This is the fixed half of a hinge that lets a multirotor's arm fold 90 degrees downward. Measure from the plane where the halves meet and from the arm's axis.

- Inboard: a tube of 23 mm bore ends at 16 mm, to be bonded. It has a 17 x 13 mm wire port in each side at 40.5 mm and a 3.1 mm vertical pin hole at 28 mm.
- Hinge: a 6 mm pin, 25 mm below the axis. Its head has flats 7.9 mm apart and mustn't turn. The moving lug is 11 mm wide with a 1 mm washer each side; its flat belly, 8 mm from the pin, needs a stop at 90 degrees.
- Latch: a sprung 6.5 mm plunger with a 3 mm stem, 7.5 mm outboard, acts down on the moving half's top, 17 mm up. That half's flat face ends 14 mm up, and bevels lead from there to its top, 4.3 mm outboard. The plunger needs a chamber 10 mm high. A 6 mm crossbar lifts it, centred 32 mm up.
- A 23.2 mm rubber disc with two wire sockets presses into the mouth.

Thrust closes the joint with 13 N m. 400 a year.

I mill this half from 7075 in one piece, because tube seat, hinge and latch must stay in line.

The closing moment goes through the flat face. With contact up to 39 mm above the pin, that is about 330 N. A spigot 22.8 mm across and 40 mm long leaves 0.1 mm for glue in the tube. Its 19 mm bore passes the wires, and its root sees about 23 MPa. Ports and pin hole match the tube's.

Below, a 20 mm wide fork has a 13.25 mm slot: lug, two washers and 0.25 mm of play. The slot's floor lies 8 mm behind the pin, so the lug's belly lands on it at 90 degrees. One ear has an 8 mm keyed hole for the pin's flats.

Above, an 11 mm wide hood reaches over the moving half with 0.3 mm clearance. The plunger's chamber is bored from below, leaving 2.25 mm walls, and a cradle on top keeps the crossbar square to the arm. The mouth is bored 22.5 mm to grip the rubber disc.

The model, in CadQuery:

```python
"""Inner joint."""

import cadquery as cq

TUBE_D, TUBE_WALL = 25, 1
ROOT_CLAMP_R = 112
PIN_HOLE = 3.1
PORT_R = 99.5
PORT = (17, 13)
PORT_CORNER = 3
FOLD_R = 140
INNER_L = 16
JOINT_W, JOINT_TOP, JOINT_BOTTOM, JOINT_BEVEL = 30, 17, -15, 5
SPIGOT_L = 40
SPIGOT_BORE = 19
BOND_LINE = 0.1
SPIGOT_D = TUBE_D - 2 * (TUBE_WALL + BOND_LINE)
WEB, LEAD_IN, WIRE_BORE, WIRE_EDGE = 3, 0.5, 22.5, 0.7
INNER_UNDERCUT = 4
INNER_HEEL = (5, -26)
HINGE_Z, HINGE_D, KNUCKLE_R, ROOT_FILLET = -25, 6, 7.5, 3
FORK_W, FORK_BOTTOM, FORK_ROOF, LUG_W, BELLY = 20, -38, -14, 11, 8
WASHER_T = 1
END_PLAY = 0.25
FORK_GAP = LUG_W + 2 * WASHER_T + END_PLAY
KEY_HOLE = (8, 10.1)
KEY_CORNER = 2
HOOD_W, HOOD_BACK, HOOD_X, HOOD_UNDER, HOOD_TOP = 11, -10, (1, 13), 17.3, 30
LATCH_X = 7.5
CHAMBER_D = 6.5
PISTON_L = 3
STEM_HOLE = 3.2
SPRING_L = 7
SPRING_Z = HOOD_UNDER + PISTON_L
CHAMBER_TOP = SPRING_Z + SPRING_L
BAR_D = 6
BAR_Z = 32
CRADLE_R = 3.1


def rounded_rect(width, height, radius):
    return cq.Sketch().rect(width, height).vertices().fillet(radius)


def joint_section(belly_width, bottom_bevel, hood):
    """The joint seen along the arm."""
    half, far = JOINT_W / 2, 2 * JOINT_W
    side = [(belly_width / 2, -far), (belly_width / 2, JOINT_BOTTOM), (half - bottom_bevel, JOINT_BOTTOM), (half, JOINT_BOTTOM + bottom_bevel), (half, JOINT_TOP - JOINT_BEVEL), (half - JOINT_BEVEL, JOINT_TOP)]
    side += [(HOOD_W / 2, JOINT_TOP), (HOOD_W / 2, far)] if hood else []
    return cq.Workplane("YZ").polyline(side + [(-y, z) for y, z in reversed(side)]).close()


def inner_joint_body():
    body = (
        cq.Workplane("XZ")
        .moveTo(-INNER_L, JOINT_TOP)
        .lineTo(-INNER_L, INNER_HEEL[1])
        .lineTo(INNER_HEEL[0] - INNER_L, FORK_BOTTOM)
        .lineTo(2 - BELLY, FORK_BOTTOM)
        .lineTo(0, HINGE_Z - KNUCKLE_R)
        .threePointArc((KNUCKLE_R, HINGE_Z), (0, HINGE_Z + KNUCKLE_R))
        .lineTo(0, HOOD_UNDER)
        .lineTo(HOOD_X[1], HOOD_UNDER)
        .lineTo(HOOD_X[1], HOOD_TOP)
        .lineTo(HOOD_X[0], HOOD_TOP)
        .lineTo(HOOD_BACK, JOINT_TOP)
        .close()
        .extrude(JOINT_W / 2, both=True)
    )
    corners = [(0, HINGE_Z + KNUCKLE_R), (0, HOOD_UNDER), (HOOD_BACK, JOINT_TOP), (0, HINGE_Z - KNUCKLE_R)]
    body = (
        body.edges("|Y")
        .filter(lambda e: any((e.Center() - cq.Vector(x, 0, z)).Length < 0.01 for x, z in corners))
        .fillet(ROOT_FILLET)
    )
    cradle = (
        cq.Workplane("XZ", origin=(LATCH_X, 0, BAR_Z - BAR_D / 2 + CRADLE_R))
        .circle(CRADLE_R)
        .extrude(JOINT_W, both=True)
    )
    return body.cut(cradle)  # keeps the latch bar across the arm


def spigot(shoulder):
    """The spigot of a joint half that runs toward +x."""
    r, end = SPIGOT_D / 2, shoulder + SPIGOT_L
    return (
        cq.Workplane("XY")
        .polyline([(shoulder, 0), (end, 0), (end, r - LEAD_IN), (end - LEAD_IN, r), (shoulder, r)])
        .close()
        .revolve(360, (0, 0, 0), (1, 0, 0))
    )


def joint_hollows(shoulder):
    """Wire way and hinge hole of a joint half that runs toward +x."""
    r, wide, floor, end = SPIGOT_BORE / 2, WIRE_BORE / 2, shoulder - WEB, shoulder + SPIGOT_L
    wire_way = (
        cq.Workplane("XY")
        .polyline([(-1, 0), (end, 0), (end, r + LEAD_IN), (end - LEAD_IN, r), (floor + LEAD_IN, r), (floor, r + LEAD_IN), (floor, wide), (WIRE_EDGE, wide), (-1, wide + WIRE_EDGE + 1)])
        .close()
        .revolve(360, (0, 0, 0), (1, 0, 0))
    )
    hinge_hole = cq.Workplane("XZ", origin=(0, 0, HINGE_Z)).circle(HINGE_D / 2).extrude(JOINT_W, both=True)
    return wire_way.union(hinge_hole)


joint = (
    inner_joint_body()
    .intersect(joint_section(FORK_W, INNER_UNDERCUT, hood=True).extrude(JOINT_W, both=True))
    .union(spigot(INNER_L).rotate((0, 0, 0), (0, 0, 1), 180))
    .cut(joint_hollows(INNER_L).rotate((0, 0, 0), (0, 0, 1), 180))
)

# the fork's floor stops the folded arm
fork_slot = (
    cq.Workplane("YZ", origin=(-BELLY, END_PLAY / 2, FORK_ROOF - JOINT_W / 2))
    .placeSketch(rounded_rect(FORK_GAP, JOINT_W, ROOT_FILLET))
    .extrude(JOINT_W)
)
key_hole = (
    cq.Workplane("XZ", origin=(0, 0, HINGE_Z))
    .placeSketch(rounded_rect(*KEY_HOLE, KEY_CORNER))
    .extrude(-JOINT_W)
)
port = (
    cq.Workplane("XZ", origin=(PORT_R - FOLD_R, 0, 0))
    .placeSketch(rounded_rect(*PORT, PORT_CORNER))
    .extrude(JOINT_W, both=True)
)
pin_hole = (
    cq.Workplane("XY", origin=(ROOT_CLAMP_R - FOLD_R, 0, 0))
    .circle(PIN_HOLE / 2)
    .extrude(JOINT_W, both=True)
)
latch = cq.Workplane("XY", origin=(LATCH_X, 0, JOINT_TOP))
chamber = latch.circle(CHAMBER_D / 2).extrude(CHAMBER_TOP - JOINT_TOP)
stem_hole = cq.Workplane("XY", origin=(LATCH_X, 0, JOINT_TOP)).circle(STEM_HOLE / 2).extrude(JOINT_W)

result = joint.cut(fork_slot).cut(key_hole).cut(port).cut(pin_hole).cut(chamber).cut(stem_hole)
```
